Under the front of a maze robot a 6 mm steel ball rolls on the floor. This part surrounds the ball, and keeps it in when the robot is picked up.

Heights are from the floor. The robot's acrylic plate lies between 3.5 and 6.5 mm and has a 10.3 mm hole. A cup with an M10 × 1 female thread comes down onto the plate from above, its thread running up to 11.5 mm; it pulls this part up against the plate. A seat 6.1 mm in diameter follows the ball in from the top and bears on it. The sheet may be 8 % thin, which lowers cup and seat by 0.24 mm relative to this part, and the ball must still turn freely.

Floor joints pass below, so stay at least 1 mm clear of the ground. Up to 100 N goes through the thread when a hand presses on the nose. 300 needed yearly.

The ball goes in from above, so the lower end only needs a mouth smaller than the ball. I bore the room to 6.2 mm and the mouth to 5.7 mm. The edge of that lip lets the ball drop 0.5 mm before it catches. A thin sheet takes 0.24 mm of this, and the rest covers turning tolerances.

Free-cutting brass C360 suits the fine thread and the thin lip. Thread, collar, ball room and mouth come from one chucking, and the tapered nose from a second.

The M10 × 1 outside passes the plate's hole and ends at 10.5 mm, 1 mm short of the cup's thread, so the cup tightens on the plate. A collar 14 mm wide and 1 mm thick bears under the plate and spreads the clamping force.

The rim stops 1.2 mm above the floor, and the nose narrows towards it, so a joint meets a slope and not a square edge.

The part in build123d (millimetres):

```python
"""Ball holder. The ball drops in from above, and the lip at the mouth keeps it."""

import math
from build123d import *

LOWER_Z = 3.5
DRILL_POINT = 118
CASTER_THREAD = 10
CASTER_EDGE = 0.3
HOLDER_TOP_Z = 10.5
BALL_ROOM_D = 6.2
MOUTH_D = 5.7
COLLAR_D, COLLAR_T = 14, 1  # bears under the deck
RIM_Z, MOUTH_Z, NOSE_D = 1.2, 1.55, (6.7, 9.3)  # the lip that keeps the ball in, and leaves it free on a thin deck too
COLLAR_Z = LOWER_Z - COLLAR_T


def point_length(d):
    return d / 2 / math.tan(math.radians(DRILL_POINT / 2))


HOLDER_OUTSIDE = [(CASTER_THREAD / 2 - 2 * CASTER_EDGE, HOLDER_TOP_Z), (CASTER_THREAD / 2, HOLDER_TOP_Z - 2 * CASTER_EDGE), (CASTER_THREAD / 2, LOWER_Z),
                  (COLLAR_D / 2, LOWER_Z), (COLLAR_D / 2, COLLAR_Z)]

with BuildPart() as holder:
    with BuildSketch(Plane.XZ):
        Polygon(*HOLDER_OUTSIDE, (NOSE_D[1] / 2, COLLAR_Z), (NOSE_D[0] / 2, RIM_Z), (MOUTH_D / 2, RIM_Z), (MOUTH_D / 2, MOUTH_Z),
                (BALL_ROOM_D / 2, MOUTH_Z + point_length(BALL_ROOM_D - MOUTH_D)), (BALL_ROOM_D / 2, HOLDER_TOP_Z - CASTER_EDGE),
                (BALL_ROOM_D / 2 + CASTER_EDGE, HOLDER_TOP_Z), align=None)
    revolve(axis=Axis.Z)

result = holder.part
```
